A soft plastic wheel in a hand roller needs a smooth journal, but the stock bolt that holds it has thread under the wheel. This part covers the bolt and also keeps the fork's arms apart when the nut is tightened.

Measured along the bolt from the middle of the wheel:

- Wheel: 46.5 mm wide, bore 8.4 mm. It needs 0.2 to 0.5 mm of play on the diameter and 0.5 to 2 mm endways.
- Fork: flat seats at 24 mm to each side, with 6.4 mm holes, flat out to 11.2 mm diameter.
- Bolt: M6, straight through.
- Clamping force from the nut: 2.5 kN.
- The wheel presses across it with up to 150 N.
- Damp, with a smear of silicone grease.

We need 100,000 a year, and the whole roller should be light.

Precision steel tube of 8 × 0.8 mm already has both diameters right. Outside, it leaves the wheel 0.4 mm of play; inside, its 6.4 mm bore passes the M6 bolt. It only has to be sawn, tumbled to remove burrs and zinc plated.

The wall has to stand the clamp. Its section is 18 mm², so 2.5 kN gives 140 MPa. A 150 N load spread along it adds 150 × 48/8/29.7 = 30 MPa in bending. Plain S235 carries both, and the piece weighs 7 g.

I make it 48 mm long, to fill the gap between the seats. The wheel then keeps 1.5 mm of end play when the nut is tightened to that force, and a saw tolerance of 0.3 mm doesn't matter. The ends are cut square and left plain, as they are the clamping faces.

The part in OpenSCAD (millimetres):

```openscad
// Sleeve.

$fn = 96;

WHEEL_W = 46.5;
END_PLAY = 1.5;
SLEEVE_D = 8;
SLEEVE_T = 0.8;
SLEEVE_L = WHEEL_W + END_PLAY;

module sleeve() {
    linear_extrude(height = SLEEVE_L, center = true)
        difference() {
            circle(d = SLEEVE_D);
            circle(r = SLEEVE_D / 2 - SLEEVE_T);
        }
}

sleeve();
```
